We need the lid over a pool robot's filter: hinged at the rear, open to 90°, held shut by a catch. 30,000 a year, sun and pool water.

x is forward from mid-length, z from the floor, w above the plane z = 140.3 - 0.11x.

- Hinge: 5.25 mm holes at x -11, z 186.5, in posts at y ±79.3 to 82.5.
- Foam seal round the filter's flange (x to 130.5, y ±130); land on it at w 22.
- Deck slots, y ±132.4 to 144.9, end at x 51.4, deck underside at w 21.9; use them to stop the swing. Sprung noses at x 37.4 reach in to y 141.1.
- Catch: 23.8 wide, x 139 to 142, z 143.2 to 146, drawing back 3.2. It is reached through a deck slot, x 138.4 to 147.2, y ±16.5.
- Lifters push up with 20 N.
- Carry a panel with a float underneath, x -3 to 116, y ±100, on two 2.9 mm screws at x 35, y ±62; it seats at z 178.2.
- Rear cover's edge: x -21.6 at z 198. Beside the filter its cheeks carry the seal on to the rear, from a slope that runs from x -11, z 163.5 to x -21.8, z 174.7.
- Hold the filter down when shut, its two rims at w 24.3 and 22.5; it must leave 11° forward of upright past the open lid.

One ASA moulding does all of this, with a 2.5 mm domed skin. Plain ABS turns yellow and brittle in the sun; ASA stands up to it, shrinks alike and suits the same mould. A rib just outside the flange, 1.3 mm thick at the front and 1.6 mm at the rear, lands on the foam at w 22. Two 5 mm stubs, bevelled at their ends, snap into the posts.

Arms that stop the swing would block the filter if they stood inside its width, so they run at y 133.2 to 142.4, in the slots. At 90° a toe on each tip lies under the deck with 5 mm of overlap, and the sprung noses hold the arm there. Crossed ribs in the arms' outer faces keep their walls thin.

At the front hangs a hook. A barb there could not be drawn from the mould, so the catch enters a window, which a slide forms. The two legs beside it have about 16 mm², so 20 N is just over 1 MPa. The bar under the window works harder: over its 25 mm, 20 N bends it with 20 × 25 / 8 = 63 N mm at most, which on a section modulus of 4.9 mm³ is 13 MPa, a third of the plastic's 40 MPa. The squeezed foam's push comes on top, so it must be a soft grade. Short ribs hold the filter down, and a lip passes under the rear cover's edge to close that joint.

CAD program (build123d, mm):

```python
"""Lid, moulded in ASA to stand the sun."""

import math
from functools import cache
from build123d import *

WALL = 2.5
DRAFT = 0.6  # degrees, on ribs, bosses and bores
PILOT_29 = 2.4
TILT, RIM_Z = 6.3, 140.3
HALF_L, HALF_W, END_R, CORNER_R = 179, 173, 800, 54
TRIM_W = 28
DECK_T = 2.4
LEDGE_W = 24.3
CROWN_X, CROWN_Z, CROWN_R, FLANK_SLOPE, EDGE_W, SHOULDER = -52, 199, 2500, 0.85, 27.2, 6
SEAM_X, SEAM_Z, SEAM_GAP = -21.6, 198, 2.4
HINGE_X = -11
HINGE_Z = 186.5
HINGE_Y = 82.5
KNUCKLE_R = 4.6
STUB_D = 5
STUB_L = 2
HINGE_PLAY = 0.3
ARM_X, ARM_Z, ARM_R, ARM_T, ARM_TIP = -72.5, 184.5, 68, 10, -66
ARM_Y0 = 133.2
ARM_Y1 = 142.4
TOE_X, TOE_Z = -42, 119  # the tip of the toe on each arm
SILL_W = 19.9
GASKET_T = 3
GASKET_SQUEEZE = 0.9
LIP_X = -22.9
LIP_HALF = 113.5
RAMP = ((HINGE_X, 163.5), (-21.8, 174.7))  # where the lid's rib ends, and the rear cover's cheek goes on
SEAL_W = SILL_W + GASKET_T - GASKET_SQUEEZE  # all that lands on the gasket ends here
PANEL_HALF = 100
PANEL_Z = 180
PANEL_SCREW = (35, 62)
HOOK_HALF = 15.5
CATCH_X = 139
CATCH_Z = 143
CATCH_HALF = 11.9
INNER = dict(z=34.5, rear=4, front=73, half=105, rake=0.385, flare=0.075, r_rear=10, r_front=13, wall=1.8, top=22.5)
BASKET_RIM = (-8, 130.5, 130, 20)
MULLION_Y = 54
LIFT_LEAN = 11
SLOPE = math.tan(math.radians(TILT))
AXES = {"z": lambda u, v, h: Vector(u, v, h), "y": lambda u, v, h: Vector(u, h, v), "x": lambda u, v, h: Vector(h, u, v)}


def tan(degrees):
    return math.tan(math.radians(degrees))


def polar(r, degrees, u=0, v=0):
    return u + r * math.cos(math.radians(degrees)), v + r * math.sin(math.radians(degrees))


def rect(u0, u1, v0, v1, r=0):
    return [(u0, v0, r), (u1, v0, r), (u1, v1, r), (u0, v1, r)]


def about(u, v, half_u, half_v, r=0):
    return rect(u - half_u, u + half_u, v - half_v, v + half_v, r)


def outline(corners, h, axis="z", inset=0.0):
    """A closed sketch through corners (u, v[, radius]) at h along the axis, set in by inset."""
    points = [Vector(c[0], c[1]) for c in corners]
    hand = math.copysign(1, sum(a.cross(b).Z for a, b in zip(points, points[1:] + points[:1])))
    turns = []
    for k, p in enumerate(points):
        a, b = (p - points[k - 1]).normalized(), (points[(k + 1) % len(points)] - p).normalized()
        bend = math.atan2(a.cross(b).Z, a.dot(b))
        left = (Vector(-a.Y, a.X) + Vector(-b.Y, b.X)).normalized()
        p = p + left * (hand * inset / math.cos(bend / 2))
        r = corners[k][2] if len(corners[k]) > 2 else 0
        r = max(r - inset * hand * math.copysign(1, bend), 0.2) if r else 0
        run = r * math.tan(abs(bend) / 2)
        crest = p + left * math.copysign(r / math.cos(bend / 2) - r, bend)
        turns.append([AXES[axis](q.X, q.Y, h) for q in (p - a * run, crest, p + b * run)])
    edges = []
    for turn, after in zip(turns, turns[1:] + turns[:1]):
        if (turn[2] - turn[0]).length > 1e-6:
            edges.append(Edge.make_three_point_arc(*turn))
        if (after[0] - turn[2]).length > 1e-6:
            edges.append(Edge.make_line(turn[2], after[0]))
    return Wire(edges)


def prism(corners, start, end, draft=DRAFT, axis="z", inset=0.0):
    """The sketch, true to size at start, extruded to end; it narrows by the draft on the way."""
    first = outline(corners, start, axis, inset)
    if not draft:
        return Solid.extrude(Face(first), AXES[axis](0, 0, end - start))
    return Solid.make_loft([first, outline(corners, end, axis, inset + abs(end - start) * tan(draft))], ruled=True)


def peg(u, v, d, start, end, draft=DRAFT, axis="z"):
    """A round boss or hole, d across at start; it narrows by the draft toward end."""
    length = abs(end - start)
    plane = Plane(AXES[axis](u, v, start), z_dir=AXES[axis](0, 0, end - start))
    return Solid.make_cone(d / 2, d / 2 - length * tan(draft), length, plane) if draft else Solid.make_cylinder(d / 2, length, plane)


def block(x0, x1, y0, y1, z0, z1):
    return Solid.make_box(x1 - x0, y1 - y0, z1 - z0, Plane((x0, y0, z0)))


def turned(profile):
    """A section (r, z[, radius]) revolved about z."""
    return Solid.revolve(Face(outline(profile, 0, "y")), 360, Axis.Z)


def pair(*shapes):
    """The features on the left side, and their mirror images on the right."""
    solids = [s for shape in shapes for s in shape.solids()]
    return solids + [s.mirror(Plane.XZ) for s in solids]


def within(limit, *shapes):
    """What lies of each feature inside the limit."""
    return [s for shape in shapes for s in shape.intersect(limit).solids()]


def rim(x, w=0.0):
    return RIM_Z - SLOPE * x + w


def slab(w0, w1):
    """All between two planes that slope with the rim."""
    return prism([(-260, rim(-260, w0)), (260, rim(260, w0)), (260, rim(260, w1)), (-260, rim(-260, w1))], -260, 260, 0, "y")


def ring(inset, w, end_inset=None):
    """The body's outline, set in from sides and ends, w over the rim."""
    ends = inset if end_inset is None else end_inset
    half, r, big = HALF_W - inset, CORNER_R - (inset + ends) / 2 + max(inset - 40, 0), END_R - ends
    far, joint = HALF_L - END_R, math.degrees(math.asin((half - r) / (big - r)))
    centre = polar(big - r, joint, far, 0)
    corner = [polar(r, a, *centre) for a in (joint, (joint + 90) / 2, 90)]
    spot = lambda p, sx, sy: Vector(sx * p[0], sy * p[1], rim(sx * p[0], w))
    edges = []
    for s in (1, -1):
        edges += [Edge.make_three_point_arc(spot(corner[0], s, -s), spot((far + big, 0), s, s), spot(corner[0], s, s)),
                  Edge.make_three_point_arc(*(spot(p, s, s) for p in corner)),
                  Edge.make_line(spot(corner[2], s, s), spot(corner[2], -s, s)),
                  Edge.make_three_point_arc(*(spot(p, -s, s) for p in corner[::-1]))]
    return Wire(edges)


def hoop(inset, w0, w1):
    """An upright, drafted body on the outline."""
    return Solid.make_loft([ring(inset, w0), ring(inset + (w1 - w0) * tan(DRAFT), w1)], ruled=True)


def dome_z(x, y):
    """The height of lid and rear cover: a long crown that blends into sloping flanks."""
    run = x - CROWN_X
    crown = CROWN_Z - run * run * (0.0013 - 1.1e-6 * run) - y * y / (2 * CROWN_R)
    far, side = HALF_L - END_R, HALF_W - CORNER_R
    u, v = math.hypot(abs(x) - far, min(abs(y), side)) - (END_R - CORNER_R), abs(y) - side
    inside = CORNER_R - TRIM_W - (math.hypot(max(u, 0), max(v, 0)) + min(max(u, v), 0))
    flank = rim(x, EDGE_W) + FLANK_SLOPE * inside
    return (crown + flank - math.hypot(crown - flank, SHOULDER)) / 2


@cache
def dome(under):
    """All that lies under the face of lid and rear cover, from so far inside it."""
    def spot(x, y):
        normal = Vector(dome_z(x - 2, y) - dome_z(x + 2, y), dome_z(x, y - 2) - dome_z(x, y + 2), 4).normalized()
        return Vector(x, y, dome_z(x, y)) - normal * under
    xs = [-160, -152, -144, -135, -125, -113, -100, -80, -55, -28, 0, 28, 55, 80, 100, 113, 125, 135, 144, 152, 160]
    ys = [-154, -146, -138, -130, -122, -114, -106, -96, -82, -60, -30, 0, 30, 60, 82, 96, 106, 114, 122, 130, 138, 146, 154]
    return Solid.extrude(Face.make_surface_from_array_of_points([[spot(x, y) for x in xs] for y in ys], tol=0.03, min_deg=3, max_deg=3), (0, 0, -90))


def behind_seam(ahead=0.0):
    """All that lies behind the joint of rear cover and lid, which is square to the rim."""
    x = lambda z: SEAM_X + ahead + SLOPE * (z - SEAM_Z)
    return prism([(-260, 60), (x(60), 60), (x(260), 260), (-260, 260)], -260, 260, 0, "y")


def bay(grow, ahead=0.0, rear=-60):
    """The filter's flange in plan, so much larger, and drawn out to the rear."""
    _, x1, half, r = BASKET_RIM
    return [(rear, -half - grow), (x1 + grow + ahead, -half - grow, r + grow), (x1 + grow + ahead, half + grow, r + grow), (rear, half + grow)]


def belly(x, up=0.0):
    """The lowest that the panel and the cross ribs may reach, for the filter to pass the open lid; what hangs lower stands beside the filter's way, or so far forward that the filter has left the deck before it gets there."""
    return PANEL_Z - x * tan(LIFT_LEAN) + up


def over_belly(up=0.0):
    return prism([(-60, belly(-60, up)), (160, belly(160, up)), (160, 230), (-60, 230)], -160, 160, 0, "y")


def arm_disc(r):
    return peg(ARM_X, ARM_Z, 2 * r, ARM_Y0 - 3, ARM_Y1 + 3, 0, "y")


def arm_toe():
    """Its front face comes to lie flat under the deck at the slot's end, and stops the open lid."""
    return prism([(ARM_X, TOE_Z), (TOE_X, TOE_Z), (TOE_X + 30 * SLOPE, TOE_Z + 30), (ARM_X, TOE_Z + 30)], ARM_Y0 - 3, ARM_Y1 + 3, 0, "y")


def lid_arm():
    y, half, pitch = (ARM_Y0 + ARM_Y1) / 2, (ARM_Y1 - ARM_Y0) / 2 - 1.3, 10
    with BuildPart() as arm:
        add([arm_disc(ARM_R), arm_toe()])
        add(arm_disc(ARM_R - ARM_T), mode=Mode.SUBTRACT)
        add(prism([(ARM_X, ARM_Z), polar(120, ARM_TIP, ARM_X, ARM_Z), (40, ARM_Z)], ARM_Y0 - 2, ARM_Y1 + 2, 0, "y"), mode=Mode.INTERSECT)
        add(prism(rect(-80, 20, ARM_Y0, ARM_Y1), 168, 110).fuse(prism(rect(-80, 20, ARM_Y0, ARM_Y1), 168, 190, -DRAFT)), mode=Mode.INTERSECT)
        # crossed ribs in its outer face: a row of diamonds, and triangles between them
        cells = [[(x - 4, y), (x, y - half + 0.4), (x + 4, y), (x, y + half - 0.4)] for x in range(-40, -9, pitch)]
        cells += [[(x - 3.6, y + s * half), (x + 3.6, y + s * half), (x, y + s * 0.7)] for x in range(-35, -14, pitch) for s in (1, -1)]
        depth = within(dome(WALL + 0.5), arm_disc(ARM_R + 4).cut(arm_disc(ARM_R - ARM_T + 2.5)))[0]
        pocket = prism(rect(ARM_X, TOE_X - 1.8, y - 2, y + 2), TOE_Z, 140)  # the toe is cored out from behind
        add(within(depth, pocket, *(prism(c, 122, 180).cut(arm_toe()) for c in cells)), mode=Mode.SUBTRACT)
    return arm.part


def hinge_lug():
    """A lug under the lid, with a gusset, and a bevelled stub for the deck's post; flats on its top and front let the stub leave the mould."""
    face, low, flat = HINGE_Y + HINGE_PLAY, HINGE_Z - KNUCKLE_R, STUB_D / math.sqrt(8)
    side = prism([(HINGE_X - KNUCKLE_R, low, KNUCKLE_R), (HINGE_X + KNUCKLE_R, low, KNUCKLE_R - 2), (HINGE_X + 7.5, 198), (HINGE_X - KNUCKLE_R - 0.2, 198)], face - 2, face + 5, 0, "y")
    gusset = prism([(face + 1, low + 1), (face + 1, 198), (face + 17, 198)], HINGE_X - 2, HINGE_X + 2, 0, "x")
    stub = across(HINGE_X, -face, HINGE_Z, -1) * turned([(0, -1), (STUB_D / 2, -1), (STUB_D / 2, STUB_L - 0.5), (STUB_D / 2 - 0.5, STUB_L), (0, STUB_L)])
    return [*within(side, prism(rect(-30, 10, face + 0.1, face + 2.3), low - 1, 199, -DRAFT)), *within(gusset, prism(about(HINGE_X, face + 9, 0.6, 11), low, 199, -DRAFT)),
            *within(block(-30, HINGE_X + flat, 0, 100, low, HINGE_Z + flat), stub)]


def hook_window(end=CATCH_X + 8):
    return prism(rect(-CATCH_HALF - 0.7, CATCH_HALF + 0.7, CATCH_Z - 0.2, CATCH_Z + 3.5), CATCH_X + 0.3, end, -DRAFT, "x")


def lid_hook():
    """A ribbed tab with a bevelled tip. The catch enters a window in it, since no tool could leave a barb ahead of the lid's rib"""
    at = lambda *corners: [(CATCH_X + u, CATCH_Z + v) for u, v in corners]
    tab = prism(at((0.4, 14), (0.6, -1.5), (2.2, -4.5), (3.2, -4.5), (3.45, 14)), -20, 20, 0, "y")
    ribs = pair(prism(at((3, -4), (6.5, 10), (3, 14)), HOOK_HALF - 1.5, 20, 0, "y"), prism(at((0.7, 4), (1, 14), (-1.2, 14)), 6.9, 8.1, 0, "y"))
    return [s.cut(hook_window()) for s in within(prism(about(143, 0, 12, HOOK_HALF), 158, 130), tab, *ribs)]


def over_stub():
    """The way of the tool that forms the top of a stub; the lid's lip is notched for it."""
    return prism(rect(HINGE_Y - STUB_L - 1, HINGE_Y + HINGE_PLAY + 0.1, HINGE_Z, 205), HINGE_X + STUB_D / math.sqrt(8) - 0.02, -80, -DRAFT, "x")


def over_lip():
    """The room for the rear cover's edge."""
    return within(behind_seam(SEAM_GAP), block(-40, 0, -LIP_HALF - 0.5, LIP_HALF + 0.5, 175, 210))[0].cut(dome(DECK_T + 0.4))


@cache
def make_lid():
    (x, y), (_, front, half, _), ((x0, z0), (x1, z1)) = PANEL_SCREW, BASKET_RIM, RAMP
    with BuildPart() as lid:
        add(within(hoop(TRIM_W + 0.7, LEDGE_W + 0.1, 70), dome(0)))
        add([dome(WALL), behind_seam(SEAM_GAP)], mode=Mode.SUBTRACT)
        # a rib that lands on the gasket round the filter's flange, and cross ribs up to the panel
        ramp = prism([(x0 + (x0 - x1), z0 + (z0 - z1)), (x1, z1), (x1, 210), (-70, 210), (-70, 140)], -150, 150, 0, "y")
        rib = prism(bay(2), 145, 200, -DRAFT).cut(prism(bay(0.8, rear=-65), 144, 201), ramp, behind_seam(SEAM_GAP))
        cross = within(over_belly(1), *(prism(rect(u - 0.6, u + 0.6, PANEL_HALF + 0.8, half + 1.4), 155, 200, -DRAFT) for u in (8, 48, 88)))
        # a ribbed wall at the front and a lug at each side keep both baskets down when the robot climbs
        pads = [rect(front - 9, front + 1.4, v - 0.6, v + 0.6) for v in (26, MULLION_Y, 82)] + [rect(61.4, 62.6, half - 1.2, half + 1.4)]
        pads = within(slab(LEDGE_W + 0.2, 80), *(prism(c, 148, 190, -DRAFT) for c in pads))
        keeper = within(slab(INNER["top"] + 0.3, 80), prism(about(front - 9, 0, 0.6, 83), 148, 190, -DRAFT))
        tie = prism(about(HINGE_X + 1, ARM_Y0 - 0.6, 1.1, 1.3), 168, 190, -DRAFT)  # from the arm to the rib
        add(within(dome(1.2), *within(slab(SEAL_W, 80), rib), *lid_hook(), *keeper, *pair(*cross, *pads, peg(x, y, 6.4, belly(x, 5), 200, -DRAFT), lid_arm(), tie, *hinge_lug())))
        add(pair(peg(x, y, PILOT_29, belly(x, 4), belly(x, 13.3))), mode=Mode.SUBTRACT)
        # a lip under the rear cover's edge shuts the seam against the suction
        lip = within(dome(1.2), prism(rect(LIP_X, LIP_X + 6.4, -LIP_HALF, LIP_HALF), 183, 200, -DRAFT))[0]
        add(lip.cut(dome(4), over_lip(), *pair(over_stub())).solids())
    return lid.part


def across(x, y, z, side, angle=0):
    """On an axis along y: the piece's z points outward on that side, its x at the angle from +x toward +z."""
    return Plane((x, side * y, z), x_dir=AXES["y"](*polar(1, angle), 0), z_dir=(0, side, 0)).location


result = make_lid()
```
